- Gives thread to the screws of a hatch cover, and stiffens the deck round the hatch of a hull that must stay dry under 3 bar.
- Lies under the deck. Datum: the hatch's centre, at the deck's underside.
- Hatch: 218 × 174 mm, corners of 15 mm radius.
- Eighteen M6 × 35 screws stand on a rectangle of 250 × 206 mm, six along each long side and five along each short one, corners shared. They pass 23.35 mm of cover, land and deck first.
- The screws stand outside the cover's seal, in sea water.
- Room: 280 mm across; 119 mm forward and 112 mm aft of the datum.
- The sea's load on the hatch opening is 11.4 kN.
- One per robot, 40 a year.

Since the screws stand in the sea, any through thread would be a leak into the hull. That decides the thickness. Each screw reaches 11.65 mm into the frame, and its drilling, with tap run-out and point, goes about 17 mm deep. Plate of 19.05 mm leaves 2 mm of sound metal below.

Nearly two diameters of thread also suit soft 5052, which I choose because the frame is welded to a deck of the same alloy. It is seal-welded round both edges, so water that creeps down a screw stays between the welds.

The opening matches the hatch. The outside is 274 × 222 mm: it fits the room and puts at least 8 mm of metal outside the screws' centres.

The ring is cut from plate. Its holes are drilled and tapped through the deck once it is welded in, so weld pull cannot shift them.

The part in build123d (millimetres):

```python
"""Cover frame. The doubler under the hatch is seal-welded round both its edges, and its threads are blind, so that no screw leaks.
z points up from the frame's underside; the brief's datum, at the deck's underside, is at z = 19.05."""

import math
from collections import namedtuple
from build123d import *

DOWN = (0, 0, -1)
T19 = 19.05
Thread = namedtuple("Thread", "d pitch drill")
M6 = Thread(6, 1, 5)
COVER = (268, 224)
COVER_EDGE = 9
COVER_COUNT = (6, 5)
HATCH = (218, 174)
COVER_FRAME = (274, 222)
Bore = namedtuple("Bore", "at along d depth thread length flat fit sink", defaults=(None, 0, False, False, 0))


def tapped(at, along, thread, length, through=False):
    """A tapped hole; a blind one is drilled two pitches deeper than its thread."""
    return Bore(at, along, thread.drill, length + (0 if through else 2 * thread.pitch), thread, length)


def chamfered(points):
    """The corners of a turned section (radius, z); a third number breaks that corner."""
    out = []
    for before, (r, z, *size), after in zip(points[-1:] + points, points, points[1:] + points[:1]):
        for other in (before, after) if size else ():
            step = size[0] / math.dist((r, z), other[:2])
            out.append((r + (other[0] - r) * step, z + (other[1] - z) * step))
        out += [] if size else [(r, z)]
    return out


def outline(points, plane=Plane.XY):
    """A polygon; a third number rounds that corner."""
    with BuildSketch(plane) as sketch:
        Polygon(*[p[:2] for p in points], align=None)
        for x, y, radius in (p for p in points if len(p) == 3):
            fillet(sketch.vertices().sort_by_distance((x, y, 0))[0], radius)
    return sketch.sketch


def section(points):
    return outline(chamfered(points), Plane.XZ)


def drillings(bores):
    """The metal that drills and taps take out, threads at their major diameter."""
    tools = []
    for b in bores:
        point = 0 if b.flat else b.d / 2 / math.tan(math.radians(59))
        mouth = [(b.thread.d / 2, 0), (b.thread.d / 2, b.length), (b.d / 2, b.length)] if b.thread else [(b.d / 2 + b.sink, 0), (b.d / 2, b.sink)]
        corners = list(dict.fromkeys([(0, 0), *mouth, (b.d / 2, b.depth), (0, b.depth + point)]))
        tools.append(Plane(b.at, z_dir=b.along) * Solid.revolve(section(corners).face(), 360, Axis.Z))
    return tools


COVER_SCREWS = [((COVER[0] - 2 * COVER_EDGE) * (i / (COVER_COUNT[0] - 1) - 0.5), (COVER[1] - 2 * COVER_EDGE) * (j / (COVER_COUNT[1] - 1) - 0.5))
                for i in range(COVER_COUNT[0]) for j in range(COVER_COUNT[1]) if i in (0, COVER_COUNT[0] - 1) or j in (0, COVER_COUNT[1] - 1)]
HATCH_ROUND = 15


def rounded(w, h, r, opening=None, holes=(), hole_d=0):
    with BuildSketch() as sketch:
        RectangleRounded(w, h, r)
        if opening:
            RectangleRounded(*opening, mode=Mode.SUBTRACT)
        if holes:
            with Locations(*holes):
                Circle(hole_d / 2, mode=Mode.SUBTRACT)
    return sketch.sketch


COVER_FRAME_BORES = [tapped((x, y, T19), DOWN, M6, 13.5) for x, y in COVER_SCREWS]


def cover_frame_sketch():
    return rounded(*COVER_FRAME, 6, (*HATCH, HATCH_ROUND))


sketch = cover_frame_sketch()
t = T19
bores = COVER_FRAME_BORES

with BuildPart() as part:
    extrude(sketch, t)
    if bores:
        add(drillings(bores), mode=Mode.SUBTRACT)

result = part.part
```
